Twelve shafts a year, each carrying the driven cable sheave of a subsea winch.

The sheave's middle plane is 0. Its hub is 50 mm wide with a 40 mm bore, keyed 12 × 8 × 50. Bronze bearings bored 40.2 mm lie from 35 to 62 mm on both sides. Plastic spacers between them and the hub, each 9.3 mm long, hold the sheave endwise. Outside each there is a recess 62 mm wide, up to 80 mm out. The shaft must be held endwise against the bearings' outer faces, and go in from the motor's side.

On the plus side a hydraulic motor's face is at 80. Its entrance is 48 mm wide from 62 to 70; from there a 25 mm bore, keyed 8 × 7 × 50, runs to a floor at 130. It gives 148 N m. On the minus side a sensor closes the recess.

The cable loads the sheave with 9.4 kN at worst. Everything runs in seawater.

The ends settle the layout. The shaft goes in from the motor's side, so that side gets a fixed collar, 43 mm across and 6 mm wide, which passes inside the motor's 48 mm entrance. The other end is tapped M8, 24 mm deep, for a disc and screw. Both stops lie 62.2 mm out, which leaves 0.2 mm of play at each bearing.

Between them the shaft is 39.96 mm, and 40.08 mm from 35 mm outward on the motor's side. That thicker journal goes in last and stops short of the 40 mm hub. Each bearing takes 4.7 kN at 48.5 mm from the middle, so the moment is at most 228 N m. With the 5 mm key seat cut away I count on about 5,000 mm³, or 46 MPa.

The drive end is 24.94 mm and stops at 128 mm, 2 mm short of the motor's floor. There 148 N m gives 16T/πd³ = 49 MPa in shear, and about 53 MPa where the 4 mm key seat is cut.

With 39.96 mm in both bearings and a 24.98 mm drive end, the motor would share the cable's load. A journal would sink 0.12 mm in its bearing, the drive end only 0.01 mm in the motor's bore, and the motor's 61.9 mm spigot can follow by only 0.05 mm in its 62 mm recess. Up to about 9.4 × 48.5/147.5 = 3.1 kN would fall on the motor and 6.3 kN on the far bearing, which would raise the 46 MPa to 61 MPa. The 3.1 kN would also bend the drive end where it leaves the collar, 31 mm away, with 95 N m, or 62 MPa on top of the shear. The thicker journal sinks only 0.06 mm. The far one still sinks 0.12 mm and the load bends the shaft by some 0.02 mm more, so the shaft rises toward the motor by 0.08 mm in 97 mm. At the middle of the motor's key, 50.5 mm beyond the bearing, it lies 0.06 − 0.04 = 0.02 mm low, which the spigot can follow. Over its 58 mm in the motor's bore it leans 0.05 mm, for which the 24.94 mm drive end has 0.06 mm of play. The screws on both sides, which hold the bearings as well as the motor and the sensor, must be tightened while the cable pulls bearings and journals down. Each bearing has 0.2 mm of play in its plate, so if only one side sank, the shaft would tilt in the motor's bore. Then each bearing takes its 4.7 kN. As the bearings wear, the journals sink further and the motor begins to take load again, so at each overhaul the screws are loosened and tightened again in the same way. After 0.03 mm of wear the spigot has no room left to follow, and the bearings must be renewed.

I turn it from 316 bar, since both journals run wet, and mill a seat for each key.

CAD program (CadQuery, mm):

```python
"""Sheave shaft."""

import cadquery as cq

KEYS = {20: (6, 6, 28, 3.5), 25: (8, 7, 50, 4), 30: (8, 7, 56, 4), 40: (12, 8, 50, 5), 50: (14, 9, 70, 5.5)}  # DIN 6885 A by shaft: width, height, length, depth of seat
KEYED_END = 25
MOTOR_SPIGOT = 18
DRIVE_END, DRIVE_KEY = 48, 19  # a shaft's tip and its key's middle, behind the motor's face
BUSH_T = 30
SHAFT_D = 40
CARRIAGE_T, CARRIAGE_PLATE_T = 70, 15


def key_seat(z, d=KEYED_END):
    """The seat of a parallel key on the +x side of a shaft."""
    wide, high, long, deep = KEYS[d]
    return cq.Workplane("YZ").workplane(offset=d / 2 - deep).center(0, z).slot2D(long, wide, 90).extrude(high)


SHEAVE_MOTOR_FACE = CARRIAGE_T / 2 + CARRIAGE_PLATE_T + BUSH_T
SHEAVE_THRUST = SHEAVE_MOTOR_FACE - MOTOR_SPIGOT + 0.2

# The journal beside the motor is thicker and the drive end thinner, so that the bearings carry the cable's load and not the motor
r, journal, end, tip = SHAFT_D / 2 - 0.02, SHAFT_D / 2 + 0.04, KEYED_END / 2 - 0.03, SHEAVE_MOTOR_FACE + DRIVE_END
shaft = (
    cq.Workplane("XZ")
    .polyline([
        (0, -SHEAVE_THRUST),
        (r - 1, -SHEAVE_THRUST),
        (r, 1 - SHEAVE_THRUST),
        (r, CARRIAGE_T / 2 - 1),
        (journal, CARRIAGE_T / 2),
        (journal, SHEAVE_THRUST),
        (21.5, SHEAVE_THRUST),
        (21.5, SHEAVE_THRUST + 6),
        (end, SHEAVE_THRUST + 6),
        (end, tip - 1),
        (end - 1, tip),
        (0, tip),
    ])
    .close()
    .revolve(360, (0, 0), (0, 1))
    .cut(cq.Workplane("XY").workplane(offset=-SHEAVE_THRUST).circle(8 / 2).extrude(24))
    .cut(key_seat(SHEAVE_MOTOR_FACE + DRIVE_KEY))
    .cut(key_seat(0, SHAFT_D))
)

result = shaft
```
